- Purpose: tie the upper bearing housing of a turning wing mast to the roof frame, so the drive beneath doesn't rock.
- Datum: the shaft's axis, at mid-height of the housing's head.
- Housing head: 104 mm diameter, from 15 mm below to 15 mm above the datum.
- Roof frame: a 40 mm square cross tube. Its near face is 100 mm forward and its centreline 30 mm up. It has M6 bolts 55 mm each side of the middle.
- The frame is welded, and may be 2 mm off fore-and-aft or sideways.
- A ridge tube passes overhead, its underside 50 mm up.
- Load: up to 1.85 kN, horizontal, from any direction.
- Salt spray. 20 a year.

Housing and frame are both already fixed when this piece goes on, so it must hold firmly yet accept 2 mm of error each way. I use an angle of 6 mm sheet: a level plate that drops over the housing's head, and a flange turned up against the cross tube.

The hole is 104.4 mm, a close fit that still slides, so height needs no adjustment. The flange stops 3 mm short of the tube; packers from 1 to 5 mm fill the gap. Slots 12 mm long take up sideways error.

A fore-and-aft load works hardest on the flange at its bolts. In 4 mm sheet they would lie 28 mm above the plate's middle: 1,850 × 28 over (150 - 24) × 4² / 6 gives 154 MPa. 5052-H32 yields at 160 MPa, so 4 mm would only just carry that.

Sideways, 1,850 N acts 97 mm from the bolts and pulls 1.6 kN on each. That would bend a 4 mm flange past its yield: 1,630 × 28 over 63 × 4² / 6 gives 272 MPa in each half, 70% too much. Nor can the piece lean on the housing, which it is there to steady.

So the sheet is 6 mm. The lever is then 27 mm, and the worst slanting load, 1,875 N at one bolt, gives 1,875 × 27 over 63 × 6² / 6, or 134 MPa. Sheet this thick wants an inner bend radius of one and a half thicknesses, so it is bent to 9 mm inside; one thickness may crack it.

I ask the roof frame's designer for M6 bolts 25 mm long. Past the tube's 2 mm wall, 5 mm of packer, the sheet and a 1.6 mm washer, they leave 10.4 mm for a locknut 8 mm high; 20 mm bolts would leave only 5.4 mm.

The part in CadQuery (millimetres):

```python
"""Sleeve steady. Ties the head of the bearing sleeve to the roof frame."""

import cadquery as cq

MID_HATCH = 138
BEAM = (60, 40, 3)
RAFTER = (40, 40, 2)
BEAM_OFFSET = 72
FRONT_BEAM = MID_HATCH + BEAM_OFFSET
FRAME_X = FRONT_BEAM - (BEAM[0] + RAFTER[0]) / 2
COLLAR_Z = 1046
WING_X = 40
SLEEVE_HEAD = 104
STEADY_Z, STEADY_T, STEADY_W, STEADY_BACK, STEADY_BOLT_Y = 1016, 6, 150, -70, 55
STEADY_PACKER, STEADY_SLOT = (6.4, 18, 3), 12  # packers picked from 1 to 5, and slots across, take up what the welded frame strays
STEADY_FRONT = FRAME_X - RAFTER[0] / 2 - STEADY_PACKER[2] - WING_X
CLEAR = {3: 3.4, 4: 4.5, 5: 5.5, 6: 6.6, 8: 9, 10: 11}
SIDES = (-1, 1)


def folded(back, front, top, t):
    """The section of a strip of thickness t, bent up at the front to an inner radius of 1.5 t."""
    bend = 2.5 * t
    return (
        cq.Workplane("XZ")
        .moveTo(back, 0)
        .lineTo(front - bend, 0)
        .tangentArcPoint((front, bend), relative=False)
        .lineTo(front, top)
        .lineTo(front - t, top)
        .lineTo(front - t, bend)
        .tangentArcPoint((front - bend, t), relative=False)
        .lineTo(back, t)
        .close()
    )


STEADY_BOLT_Z = COLLAR_Z - STEADY_Z

head_hole = cq.Workplane("XY").circle((SLEEVE_HEAD + 0.4) / 2).extrude(STEADY_T)
slots = (
    cq.Workplane("YZ", origin=(STEADY_FRONT, 0, 0))
    .pushPoints([(s * STEADY_BOLT_Y, STEADY_BOLT_Z) for s in SIDES])
    .slot2D(STEADY_SLOT, CLEAR[6])
    .extrude(-STEADY_T)
)

result = (
    folded(STEADY_BACK, STEADY_FRONT, STEADY_BOLT_Z + 16, STEADY_T)
    .extrude(STEADY_W / 2, both=True)
    .cut(head_hole)
    .cut(slots)
)
```
